A small greased worm drive turns the upright screw that sets a cutter spindle's height, and its open case needs a lid that steadies the screw, keeps dust out and stops the screw from rising. From the screw's axis, the case's top is 100 mm wide and runs from 45 mm in front to 78 mm behind, under a 0.5 mm gasket, with four 9 mm through holes at 38 mm to each side, 33 mm in front and 67 mm behind, for screws that go on into the machine's deck. The screw's neck is 21.95 mm across and carries an O-ring 5 mm above the gasket, a 28 mm shoulder turns just below the lid and may push up with 1.3 kN, the worm to be greased lies 39 mm behind the axis, and a nut comes down to 25 mm above the gasket. We build 150 a year.

This is a flat plate with one accurate hole. I cut it by laser from 10 mm S235 to the case's own outline, 100 x 123 mm with 8 mm corners, drill it, and ream the neck's bore to 22 H8.

The thickness comes from the seal. With the O-ring 5 mm up, a 10 mm plate puts it in the middle of the bore, with plain metal above and below to guide the neck. The bore is 22 mm, a running fit. A sharp lower edge could cut the O-ring, which stands about 0.3 mm proud of the bore all round, when the lid is lowered over it. That edge therefore has a 60° countersink, 23 mm across and 0.9 mm deep, which leads the ring in. The plate also stays 15 mm below the nut.

With that countersink the shoulder bears on a ring between 23 and 28 mm, 200 mm² in area, so 1.3 kN gives 6.5 MPa, and no separate thrust washer is needed on this side. An M6 thread straight above the worm takes a grease nipple. The four 9 mm holes let the case's own long screws clamp lid, gasket and case together. Paint is enough protection.

The model, in build123d:

```python
"""Worm case lid."""

from build123d import *

MODULE = 2.5
WHEEL_TEETH = 20
WORM_D = 28
WORM_Y = (MODULE * WHEEL_TEETH + WORM_D) / 2
CASE_W = 100
CASE_Y = (-45, 78)
CASE_LID = 10
LIFT_NECK = 22
LEAD_IN = 23  # across the countersink under the neck's bore
CLEAR = {4: 4.5, 5: 5.5, 6: 6.6, 8: 9, 10: 11, 12: 13.5}
RIGHT = (1, 0, 0)
BACK = (0, 1, 0)
UP = (0, 0, 1)
CUT = Mode.SUBTRACT
STANDING = (Align.CENTER, Align.CENTER, Align.MIN)


def span(size, middle=0):
    return middle - size / 2, middle + size / 2


def grid(xs, ys, zs):
    """Every point of these coordinates, each a number or several."""
    xs, ys, zs = (v if isinstance(v, (tuple, list)) else (v,) for v in (xs, ys, zs))
    return [(x, y, z) for x in xs for y in ys for z in zs]


def facing(point, way, across=None):
    """A place whose z points along way, and whose x along across."""
    return Plane(origin=point, z_dir=way, x_dir=across or (BACK if way[0] else RIGHT)).location


CASE_AT = span(CASE_W - 24), (CASE_Y[0] + 12, CASE_Y[1] - 11)


def bosses(points, way, d, length, mode=Mode.ADD):
    with Locations(*[facing(p, way) for p in points]):
        Cylinder(d / 2, length, align=STANDING, mode=mode)


def holes(points, way, d, depth):
    bosses(points, way, d, depth, CUT)


def slab(plane, us, vs, radius, amount, mode=Mode.ADD, taper=0):
    """A rectangle with round corners, extruded."""
    with BuildSketch(plane) as sketch:
        with Locations((sum(us) / 2, sum(vs) / 2)):
            RectangleRounded(us[1] - us[0], vs[1] - vs[0], radius)
    extrude(sketch.sketch, amount=amount, taper=taper, mode=mode)


with BuildPart() as lid:
    slab(Plane.XY, span(CASE_W), CASE_Y, 8, CASE_LID)
    holes([(0, 0, 0)], UP, LIFT_NECK, CASE_LID)
    Cone(LEAD_IN / 2, LIFT_NECK - LEAD_IN / 2, 3 ** 0.5 * (LEAD_IN - LIFT_NECK), align=STANDING, mode=CUT)  # at 60°, leads the O-ring in
    holes([(0, WORM_Y, 0)], UP, 6, CASE_LID)
    holes(grid(*CASE_AT, 0), UP, CLEAR[8], CASE_LID)

result = lid.part
```
